- Carries a bench robot's turret and the motor that turns it. Datum: turning axis, x rearward.
- Turret: 88 mm across, eight M4 threads in its foot at radius 40.75, evenly spaced, the first 22.5° from x. A flange 53 across turns inside it and passes through the plate. The belt's large pulley, 96.5 across, is fixed under that flange and turns 0.5 below the plate.
- Motor mount on top: M4 screws at x = 116.2 and 144.2, y = ±26.5. Its pulley, 28 across, hangs through at x = 128.2 and slides 4 mm either way.
- Tray below: M4 threads at (-7.5, ±69) and (110.5, ±47). M6 bench bolts pass through both at (-48.5, ±49) and (53, ±49.5).
- A box wall stands at x = 165.
- Load: 32 N m of tilt, 15 N m about the axis. Dry, indoors.
- 150 a year.

The plate has to keep the turret square under 32 N m. On eight screws at radius 40.75 the worst one sees 2 x 32 / (8 x 0.04075) = 196 N, which is little for M4, so flatness and thread length matter more than strength. I mill it from 12.7 mm 6061-T6 plate.

A recess 88.1 across and 3 deep centres the turret. The 9.7 left below takes countersunk screws from underneath, so nothing hangs into the belt's space. The 56 mm bore clears the turning flange by 1.5 all round. The pulley's slot is 32 x 40, which leaves 2 beside it and 2 at each end of its slide.

The mount's four M4 threads are cut straight into the plate. The tray's screw heads sink 4.5 deep. The outline is a 74.5 radius round the turret, drawn in to 92 wide at x = 164.8, just short of the box.

CAD program (FreeCAD, mm):

```python
"""Base plate."""

from math import acos, atan2, cos, degrees, hypot, radians, sin

import FreeCAD as App
import Part
from FreeCAD import Vector

CLEARANCE = {4: 4.5, 6: 6.6}  # ISO 273 medium
COUNTERBORE = {4: 7.6}
SUNK_HEAD = 2.24  # ISO 10642, in thread diameters
LEAD_IN = 0.5
PLATE = 12.7
NOSE_X = -7.5
NOSE_R = 74.5
TAIL_HALF = 46
BOX_X = 205
BOX_DEPTH = 80
BOX_FRONT = BOX_X - BOX_DEPTH / 2
PLATE_END = BOX_FRONT - 0.2
BENCH_HOLES = [(x, s * y) for x, y in ((-48.5, 49), (53, 49.5)) for s in (1, -1)]
PLATE_SCREWS = [(x, s * y) for x, y in ((NOSE_X, 69), (110.5, 47)) for s in (1, -1)]
TURRET_D = 88
TURRET_SINK = 3
J1_CENTRES = 128.2  # from the turning axis to the motor's pulley, for a 180XL037 belt
MOUNT_RAIL = 26.5
MOUNT_BOLTS = [(x, s * MOUNT_RAIL) for x in (-16, 12) for s in (1, -1)]


def circle_of(radius, count, start=0):
    return [polar(radius, start + k * 360 / count) for k in range(count)]


def polar(radius, angle):
    return radius * cos(radians(angle)), radius * sin(radians(angle))


TURRET_SCREWS = circle_of(40.75, 8, 22.5)


def plain(x, y, d):
    """A hole through the plate."""
    return [Part.makeCylinder(d / 2, PLATE, Vector(x, y, 0))]


def countersunk(x, y, d):
    """A screw hole that enters from below."""
    head = SUNK_HEAD * d
    sink = (head - CLEARANCE[d]) / 2
    return [Part.makeCone(head / 2, CLEARANCE[d] / 2, sink, Vector(x, y, 0))] + plain(x, y, CLEARANCE[d])


def counterbored(x, y, d, sink):
    """A screw hole that enters from above."""
    return [Part.makeCylinder(COUNTERBORE[d] / 2, sink, Vector(x, y, PLATE - sink))] + plain(x, y, CLEARANCE[d])


def seat(d, depth):
    """A bore with its lead-in."""
    return [
        Part.makeCylinder(d / 2, depth, Vector(0, 0, PLATE - depth)),
        Part.makeCone(d / 2, d / 2 + LEAD_IN, LEAD_IN, Vector(0, 0, PLATE - LEAD_IN)),
    ]


def plate_outline():
    """The round nose with its tangents to the tail's corners."""
    run = PLATE_END - NOSE_X
    angle = degrees(atan2(TAIL_HALF, run) + acos(NOSE_R / hypot(run, TAIL_HALF)))
    x, y = polar(NOSE_R, angle)
    upper = Vector(NOSE_X + x, y, 0)
    lower = Vector(NOSE_X + x, -y, 0)
    tail_lower = Vector(PLATE_END, -TAIL_HALF, 0)
    tail_upper = Vector(PLATE_END, TAIL_HALF, 0)
    return Part.Face(Part.Wire([
        Part.Arc(upper, Vector(NOSE_X - NOSE_R, 0, 0), lower).toShape(),
        Part.LineSegment(lower, tail_lower).toShape(),
        Part.LineSegment(tail_lower, tail_upper).toShape(),
        Part.LineSegment(tail_upper, upper).toShape(),
    ]))


def slot(x, centres, width):
    """A slot along X through the plate."""
    r = width / 2
    left = x - centres / 2
    right = x + centres / 2
    a, b = Vector(left, -r, 0), Vector(right, -r, 0)
    c, d = Vector(right, r, 0), Vector(left, r, 0)
    outline = Part.Wire([
        Part.LineSegment(a, b).toShape(),
        Part.Arc(b, Vector(right + r, 0, 0), c).toShape(),
        Part.LineSegment(c, d).toShape(),
        Part.Arc(d, Vector(left - r, 0, 0), a).toShape(),
    ])
    return Part.Face(outline).extrude(Vector(0, 0, PLATE))


part = plate_outline().extrude(Vector(0, 0, PLATE))

cuts = seat(TURRET_D + 0.1, TURRET_SINK)
cuts += plain(0, 0, 56)
cuts.append(slot(J1_CENTRES, 8, 32))  # the J1 motor's pulley goes through
for x, y in TURRET_SCREWS:
    cuts += countersunk(x, y, 4)
for x, y in BENCH_HOLES:
    cuts += plain(x, y, CLEARANCE[6])
for x, y in PLATE_SCREWS:
    cuts += counterbored(x, y, 4, 4.5)
for x, y in MOUNT_BOLTS:
    cuts += plain(J1_CENTRES - x, -y, 4)

for tool in cuts:
    part = part.cut(tool)

result = part.removeSplitter()
Part.show(result)
```
